The front window of a sewer camera has to be held on its seal, and a dealer must be able to change it when it is scratched. This part holds it.

- Window: sapphire, 28 mm across and 2.5 thick, lying on a metal seat with an O-ring of 23 x 1.5 under it.
- Housing: M30 x 1 thread in front of the window. The housing's face is 3.8 mm in front of the glass, and a guard plate with a 26 mm opening is screwed on it afterwards.
- View: 22 mm must stay clear.
- Pressure: 1 bar of gas behind the window, about 50 N outward; up to 10 m of water in front.
- Washed and scrubbed after each job.
- Number: 150 a year.

A threaded ring presses evenly all round, which suits brittle sapphire better than screws at a few points. It also comes out without disturbing the housing. The gas must first be let out at the fill valve behind the head, or it can throw out ring and window as the last thread lets go.

The ring is M30 x 1 outside and 22 inside, so it bears on the outer 3 mm or so of the window and stays out of the view. A ring 3.8 thick ends flush with the housing's face only if every size is exact. A window 0.1 too thick, with errors of 0.05 each on seat and ring, makes it stand 0.2 proud; the guard then doesn't lie flat, and its screws press the ring on the sapphire. This one is therefore 3.6 thick: it lies 0.2 below the face, and the same errors bring it just flush. That thickness leaves about two and a half full turns of thread for a load of about 50 N plus the O-ring's squeeze.

It is turned and threaded from 303 stainless bar, as it is wet in use. Two holes, 1.5 across and 1.5 deep on a 26 circle, take a pin spanner. They are blind, so the spanner can't reach the glass. Chamfers of 0.5 start the thread and break the front edge of the opening.

CAD program (FreeCAD, mm):

```python
"""Lens ring."""

import FreeCAD as App
import Part
from FreeCAD import Vector

LEAD_IN = 0.5
BEZEL_T = 9
LENS_CLEAR = 22
LENS_T = 2.5
LENS_SEAT = 2.7
LENS_THREAD = 30

LENS_RING_SUNK = 0.2  # below the housing's face, so that errors on window, seat and ring never lift the guard
LENS_RING_T = BEZEL_T - LENS_SEAT - LENS_T - LENS_RING_SUNK
LENS_RING_PINS = [Vector(side * (LENS_CLEAR + LENS_THREAD) / 4, 0, LENS_RING_T) for side in (1, -1)]
PIN_D = 1.5
PIN_DEPTH = 1.5


def make_lens_ring():
    """Ring nut M30 x 1 that presses the window on its O-ring."""
    ring = Part.makeCylinder(LENS_THREAD / 2, LENS_RING_T)
    ring = ring.cut(Part.makeCylinder(LENS_CLEAR / 2, LENS_RING_T))

    # both outer rims, and the bore's upper one
    rims = [
        e for e in ring.Edges
        if isinstance(e.Curve, Part.Circle)
        and (e.Curve.Radius > LENS_CLEAR / 2 + 1 or e.Curve.Center.z > LENS_RING_T / 2)
    ]
    ring = ring.makeChamfer(LEAD_IN, rims)

    pins = [Part.makeCylinder(PIN_D / 2, PIN_DEPTH, point, Vector(0, 0, -1)) for point in LENS_RING_PINS]
    return ring.cut(pins)


result = make_lens_ring()
Part.show(result)
```
